A spring-applied brake sits inside each wheel motor. We need the piece that turns with the wheel and carries the brake's disc, which must slide freely on it along the axis. It also has to keep the wheel's outer bearing in.

Datum: floor of the recess in the wheel hub, on the axis; plus is towards the brake.

- Recess: 54 diameter, 1 deep, with four M3 threads on a 44 circle.
- Bearing behind the floor, its face at 0: outer ring 35 outside, turning; inner ring 22.8 outside, standing.
- Standing axle through the middle: 22.
- Brake disc: 28.2 square opening, corners R5, running between +5 and +8.
- Brake's end plate: standing, bore 38, from +3.5.
- Brake's magnet: standing, bore 30, face at +10.5.

Torque is 3.2 N m. The space is closed and dry. 100 a year.

The disc needs a square to slide on, and the bearing needs a lid; one flanged piece does both. I turn it from 303 bar and mill the square. The steel machines freely, doesn't rust, and is barely magnetic beside the brake's coil.

The flange is 53.95 across, so the recess centres it. At 2.5 thick it stays 1.0 clear of the brake's end plate. Its 24 bore overlaps the bearing's outer ring but clears the standing inner ring by 0.6 and the axle by 1.

The square is 28 with R5 corners, 0.1 smaller than the disc's opening on each side. Across its corners it measures 35.5, so it passes the 38 bore. It reaches +9.5: beyond the disc at +8, and 1 short of the magnet. A 0.8 chamfer leads the disc on.

Four countersunk M3 lie flush opposite the square's flats. At 22 mm radius, 3.2 N m puts only 36 N on each.

The part in build123d (millimetres):

```python
"""Brake hub. Its flange lies in the hub's recess, and shuts the bearing's outer ring in."""

import math
from build123d import *

SIDES = (-1, 1)
UP, DOWN = (Align.CENTER, Align.CENTER, Align.MIN), (Align.CENTER, Align.CENTER, Align.MAX)
CUT = Mode.SUBTRACT
CLEAR = {2: 2.4, 2.5: 2.9, 3: 3.4, 4: 4.5, 5: 5.5, 6: 6.6}
SUNK_HEAD = 2.24  # ISO 10642, times the thread's diameter
SQUARE, SQUARE_R, SQUARE_L, SQUARE_LEAD, SQUARE_BORE = 28, 5, 7, 0.8, 24  # the brake's disc slides on a square that is screwed into the hub
SQUARE_FLANGE = (54, 2.5)
SQUARE_PLAY = 0.05
SQUARE_SCREW_R = 22


def outline(corners):
    """A face through corners (x, y) or (x, y, radius)."""
    with BuildSketch() as sketch:
        Polygon(*[c[:2] for c in corners], align=None)
        for x, y, radius in (c for c in corners if len(c) == 3):
            fillet(sketch.vertices().sort_by_distance((x, y, 0))[0], radius)
    return sketch.sketch


def both_sides(half):
    return [*half, *[(-x, *rest) for x, *rest in reversed(half)]]


def layer(shape, start, end, mode=Mode.ADD, plane=Plane.XY):
    extrude(plane.offset(start) * shape, amount=end - start, dir=plane.z_dir, mode=mode)


def boss(d, height):
    Cylinder(d / 2, abs(height), align=UP if height > 0 else DOWN)


def bore(d, depth):
    Cylinder(d / 2, abs(depth), align=DOWN if depth > 0 else UP, mode=CUT)


def sunk(d, depth):
    """A clearance hole for a countersunk screw."""
    bore(CLEAR[d], depth)
    Cone(CLEAR[d] / 2, SUNK_HEAD * d / 2, (SUNK_HEAD * d - CLEAR[d]) / 2, align=DOWN, mode=CUT)


def at(x=0, y=0, z=0, up=(0, 0, 1), across=None):
    """A place whose z axis points along up."""
    return Plane((x, y, z), across or ((0, 1, 0) if up[0] else (1, 0, 0)), up).location


def on(z, points, up=(0, 0, 1)):
    return [at(x, y, z, up) for x, y in points]


def circle_of(radius, count, start=0):
    return [(radius * math.cos(a), radius * math.sin(a)) for a in (math.radians(start + 360 * k / count) for k in range(count))]


SQUARE_BOLTS = circle_of(SQUARE_SCREW_R, 4)


def square_plan(play=0):
    return outline(both_sides([(SQUARE / 2 + play, e * (SQUARE / 2 + play), SQUARE_R) for e in SIDES]))


d, t = SQUARE_FLANGE
with BuildPart() as hub:
    boss(d - SQUARE_PLAY, t)
    layer(square_plan(), t, t + SQUARE_L)
    chamfer(hub.edges().group_by(Axis.Z)[-1], SQUARE_LEAD)
    Hole(SQUARE_BORE / 2)
    with Locations(*on(t, SQUARE_BOLTS)):
        sunk(3, t)

result = hub.part
```
